Please cover the cord end of a hair straightener, above its swivel contacts. Millimetres: x from the hinge axis toward the cord, z up from that axis. The cord's axis is z −6.5.

- Lower shell: the seam runs from z −7.3 at x 0 to −6.5 at x 35.5, where the tail is 19.5 across. Two bosses, 4.3 across, at x 13.6, y ±8.5, rise to z −4.25 and take 2.2 x 9.5 screws with 4.2 heads. A screen, x 11.25–12.15, y ±3.7, rises to z −2.5 ahead of the live contact. A spigot, 14.2 across, starts at x 35.5 and surrounds the rotor.
- Contact block: 1.5 thick ears round those bosses, centred on the cord's axis; end wall x 25.9–27.5, 5.6 high. Both must be held down.
- Cord rotor: 11 across, with a groove 9 across at x 33.35–35.65. It passes on a 60 N cord pull.
- Upper arm: two ribs, x 10.5–14.5, y ±2.5, land at z 2.9 with 30 N when open; its lock posts, x 7.4–11, dip to z −1.5.
- Hinge rings: 17 across.

Mains parts lie beneath. 100,000 yearly.

Two jobs carry load here: holding the cord and stopping the opening arm. The cover is injection moulded in black flame-retardant PA6 with 30% glass.

Its end wall is 2 mm thick, from x 33.5 to 35.5, with a 9.3 mm half-bore that drops into the rotor's groove. It overlaps the flange on 13.5 mm², so 60 N gives 4.4 MPa. The shell's spigot backs the wall, and the pull never reaches the contacts.

A pocket with its floor at z 2.9 receives the arm's ribs, and a rib beneath backs it. A notch ahead of it lets the lock posts through. That rib hangs 0.9 mm below the top of the shell's screen, 0.25 mm behind it, to shield the live contact from the notch. Two hollow bosses press the contact block's ears down, while another rib holds its end wall. The shell's bosses enter these by 1.5 mm. That locates the cover and lengthens the path from live parts to the screws, whose heads sit in 4.6 mm wells.

The front is cut back to a 17.6 mm cylinder, which clears the hinge rings by 0.3 mm.

The model, in FreeCAD:

```python
"""Tail cover."""

import FreeCAD as App
import Part
from FreeCAD import Vector
from math import radians, tan

WALL, SIDE_WALL, TUCK, DRAFT, ROOF = 2, 2.5, 2, 1, 20
ARM = [(-220, 18.8, 5.2, 15.7, 1), (-206, 18.8, 5.35, 16.15, 1), (-188, 18.8, 5.55, 16.7, 1), (-168, 18.8, 5.8, 17.25, 1), (-149, 18.8, 6, 17.7, 1),
       (-131, 18.8, 6.3, 18.1, 1), (-117, 18.6, 6.9, 18.4, 1), (-104, 17.8, 7.8, 18.6, 1), (-90, 16.8, 8.8, 18.8, 1),
       (-76, 16.2, 9.3, 18.9, 1), (-58, 15.9, 9.4, 19, 1), (-38, 15.7, 9.4, 18.8, 1), (-20, 15.4, 9.2, 18.4, 1),
       (-6, 15.2, 8.7, 18, 1), (5, 14.9, 8.1, 17.6, 1)]
TAIL_AXIS, TAIL_D, TAIL_END = 6.5, 19.5, 35.5
TAIL = [(13, 14.1, 7.7, 17.2, 0.8), (22, 12.2, 7.3, 16.8, 0.45), (29, 10.6, 7, 16.5, 0.15),
        (TAIL_END, TAIL_D / 2, 6.8, TAIL_AXIS + TAIL_D / 2, 0)]
TAIL_TOP = TAIL_D / 2 - TAIL_AXIS
SEAM = [(0, 7.3), (TAIL_END, TAIL_AXIS), (45, TAIL_AXIS)]
SCREW_HOLE = 2.4
HEAD_ROOM = 4.6
BOSS_D = 5
TAIL_SCREWS = [(13.6, -8.5), (13.6, 8.5)]
TAIL_SEAT = -3
SHROUD_D, SHROUD_H = 4.4, 1.5  # the tail's bosses reach into its cover: they locate it, and shroud the screws from the contacts
RING_SEAT = 17.6
LOCK_TRAVEL, RUN = 2.5, 0.3
POST_END = 11
POST_T = 2
POSTS = (-LOCK_TRAVEL, LOCK_TRAVEL)
POST_ROOM = 2 * POSTS[1] + POST_T + 1
HEEL_RIB, STOP_Z = 14.5, 2.9
SPIGOT_END = 38.7
ROTOR_D = 11
GROOVE_D = 9
ROTOR_FLANGE = 32
SOCKET_T = 1.6
SOCKET_H = 5.6
SOCKET_EAR_T = 1.5
BEARING_X = 25.9


def grown(size, root, tip):
    """The size at the root of a drafted feature that has this size at its tip."""
    return size + 2 * abs(tip - root) * tan(radians(DRAFT))


def post(places, d, root, tip):
    """Round bosses or holes along z, d across at the tip."""
    return Part.makeCompound([
        Part.makeCone(grown(d, root, tip) / 2, d / 2, abs(tip - root), Vector(x, y, root), Vector(0, 0, tip - root))
        for x, y in places
    ])


def block(x0, x1, width, root, tip):
    """Ribs, pads or pockets along z, with these sizes at the tip, which is the lower end."""
    middle = (x0 + x1) / 2
    root_x, root_y = grown(x1 - x0, root, tip) / 2, grown(width, root, tip) / 2
    wedge = Part.makeWedge(x0, tip, -width / 2, -root_y, middle - root_x,
                           x1, root, width / 2, root_y, middle + root_x)
    # A wedge tapers along y: stand it up
    return wedge.rotated(Vector(0, 0, 0), Vector(1, 0, 0), 90)


def bore(d, x0, x1):
    """A cylinder along x, on the tail's axis."""
    return Part.makeCylinder(d / 2, x1 - x0, Vector(x0, 0, -TAIL_AXIS), Vector(1, 0, 0))


def bezier(points):
    """A Bezier edge with these poles."""
    curve = Part.BezierCurve()
    curve.setPoles(points)
    return curve.toShape()


def section(x, half, crease, crown, full, keel, tuck):
    """An outline across x: a dome from crease to crown, and flanks that tuck in toward the keel."""
    high, side = crown - crease, 0.63 + 0.27 * full
    dome = [(half, crease), (half - 0.03 * abs(high), crease + side * high), ((0.52 + 0.18 * full) * half, crease + (1.6 - side / 2) * high)]
    flank = [(half - tuck, keel), (half - min(0.3 * tuck, tuck / 2), (crease + keel) / 2), (half, crease)]

    def right(points):
        return [Vector(x, y, z) for y, z in points]

    def left(points):
        return [Vector(x, -y, z) for y, z in points[::-1]]

    return Part.Wire([
        bezier(right(dome) + left(dome)),
        bezier(left(flank)),
        Part.LineSegment(Vector(x, tuck - half, keel), Vector(x, half - tuck, keel)).toShape(),
        bezier(right(flank)),
    ])


def body(walls=0):
    """The outside of the tail cover; or a room so many walls further in, whose drafted sides run out past the rim."""
    keel = -12
    sections = []
    for x, half, z, _, full in ARM[-2:] + TAIL:
        if x == TAIL_END:
            x -= walls * WALL
        half -= walls * SIDE_WALL
        tuck = (keel + z) * tan(radians(DRAFT)) if walls else TUCK * half / ARM[0][1]
        sections.append(section(x, half, -z, TAIL_TOP - walls * WALL, full, keel, tuck))
    return Part.makeLoft(sections, True, False, False, 8)


def screw_seat(places, face, seat, back):
    """A sunk seat for a screw's head, and the hole for its shank."""
    shanks = [Part.makeCylinder(SCREW_HOLE / 2, seat - back, Vector(x, y, back)) for x, y in places]
    return post(places, HEAD_ROOM, face, seat).multiFuse(shanks)


# All that lies on the cover's side of the seam
outline = [Vector(x, -ROOF, -z) for x, z in SEAM] + [Vector(SEAM[-1][0], -ROOF, ROOF), Vector(SEAM[0][0], -ROOF, ROOF)]
above_seam = Part.Face(Part.makePolygon(outline + outline[:1])).extrude(Vector(0, 2 * ROOF, 0))

ribs = (
    block(BEARING_X + 0.2, BEARING_X + SOCKET_T - 0.2, ROOF + 2, ROOF, SOCKET_H / 2 - TAIL_AXIS)  # holds down the contact block's end wall
    .fuse(block(POST_END + 1.4, HEEL_RIB + 0.7, 2 * TAIL_SCREWS[1][1], ROOF / 2, SOCKET_H / 2 - TAIL_AXIS + RUN))  # backs the opening stop
    .fuse(post(TAIL_SCREWS, BOSS_D + 1.8, ROOF / 2, SOCKET_EAR_T / 2 - TAIL_AXIS))
    .common(body(0.5))
)

cover = (
    body()
    .cut(body(1))
    .fuse(ribs)
    .common(above_seam)
    .cut(Part.makeCylinder(RING_SEAT / 2, 2 * ROOF, Vector(0, -ROOF, 0), Vector(0, 1, 0)))
    .cut(block(0, POST_END + 1, POST_ROOM, ROOF / 2, -1))
    .cut(block(0, HEEL_RIB + 1.2, POST_ROOM, ROOF / 2, STOP_Z))
    .cut(screw_seat(TAIL_SCREWS, ROOF / 2, TAIL_SEAT, -ROOF))
    .cut(post(TAIL_SCREWS, SHROUD_D + 0.1, -TAIL_AXIS, SOCKET_EAR_T / 2 + SHROUD_H - TAIL_AXIS))
    .cut(bore(ROTOR_D + RUN, ROTOR_FLANGE, TAIL_END - WALL))
    .cut(bore(GROOVE_D + RUN, ROTOR_FLANGE, SPIGOT_END))  # this wall lies in the rotor's groove
    .removeSplitter()
)

result = cover
Part.show(result)
```
